Three insulated power devices on a circuit board need cooling: 24 W together, and the sink may run at most 50 K above the air. The air moves at about 4 m/s along the row.

Datum: the devices' mounting plane, the board's top, and the front end of the room, which is 64 long. The devices' M3 screws are at 8 (diode, 3 W), 21 (transistor, 8 W) and 49 (bridge, 13 W). Two M3 screws come up through the board, 10 behind the plane, at 10 and 55; they reach 4.4 above it.

The devices' leads enter the board from 1.4 in front of the plane. A card stands 19.5 behind it. In front, a choke 22.8 high begins 5.5 away. The roof is at 30.4. Near the front end an earthed spring dips from the roof, 16.1 behind the plane; keep 3 mm off, since the sink counts as 400 V.

200,000 a year.

With the air running along the row, one constant section does the work: a comb extruded in aluminium 6063-T6, sawn to 63, drilled and tapped.

A 4 mm spine carries the devices. Behind it are seven fins, 1 thick at 3.5 pitch, reaching 16 from the mounting plane. Two more fins, 7 long, stand forward above the devices and pass over the choke. Together that is about 0.016 m². At 37 W/m²K it gives 1.7 K/W, so 24 W makes 41 K.

The top fin reaches only 12 back, which leaves 4.1 to the earthed spring. Overall height is 29, under the roof at 30.4.

The foot is 4.5 thick, enough for the screws from below. It is set back 2 over its lowest 4 mm, which gives the leads 3.4 of clearance. The device holes lie 16.25 above the board, midway between two fins, so the screws' ends come out in the 2.5 gap, which the M3 tap widens there to 3; the drill before it is 2.5.

The model, in FreeCAD:

```python
"""Boost sink."""

import FreeCAD as App
import Part
from FreeCAD import Vector

SPINE = 4
SINK_W = 16
SINK_H = 29
SINK_FOOT = 4.5
FIN = 1
FINS = 7
TOP_FIN, ROOF_FIN, SINK_RELIEF = 12, 7, (2, 4)  # the top fin stays clear of an earthing clip, the foot of the devices' leads
FIN_PITCH = (SINK_H - SINK_FOOT) / FINS
DEVICE_Z = SINK_FOOT + 3.5 * FIN_PITCH - FIN / 2  # screws end between two fins
FOOT_SCREW_X = -(SINK_W + SPINE) / 2
BOOST_SINK = (33, 96, (41, 54, 82), (43, 88))


def sink_section():
    """The comb extrusion; the devices lie on x = 0, under two more fins."""
    back, high = SINK_RELIEF
    tops = [SINK_H - k * FIN_PITCH for k in range(FINS)]
    corners = [(-SINK_W, SINK_FOOT), (-SINK_W, 0), (-back, 0), (-back, high), (0, high)]
    for z in tops[1::-1]:
        corners += [(0, z - FIN), (ROOF_FIN, z - FIN), (ROOF_FIN, z)] + [(0, z)] * (z < SINK_H)
    for z in tops:
        tip = -SINK_W if z < SINK_H else -TOP_FIN
        corners += [(tip, z), (tip, z - FIN), (-SPINE, z - FIN), (-SPINE, z - FIN_PITCH)]
    return Part.Face(Part.makePolygon([Vector(x, 0, z) for x, z in corners + corners[:1]]))


def make_sink(y0, y1, devices, feet):
    sink = sink_section().extrude(Vector(0, y1 - y0, 0))
    long_edges = [e for e in sink.Edges if abs(e.tangentAt(e.FirstParameter).y) > 0.5]
    sink = sink.makeFillet(0.4, long_edges)
    device_holes = [
        Part.makeCylinder(1.5, SPINE + 2, Vector(0, y - y0, DEVICE_Z), Vector(-1, 0, 0))
        for y in devices
    ]
    foot_holes = [
        Part.makeCylinder(1.5, SINK_FOOT + 1, Vector(FOOT_SCREW_X, y - y0, 0))
        for y in feet
    ]
    return sink.cut(device_holes + foot_holes)


result = make_sink(*BOOST_SINK)
Part.show(result)
```
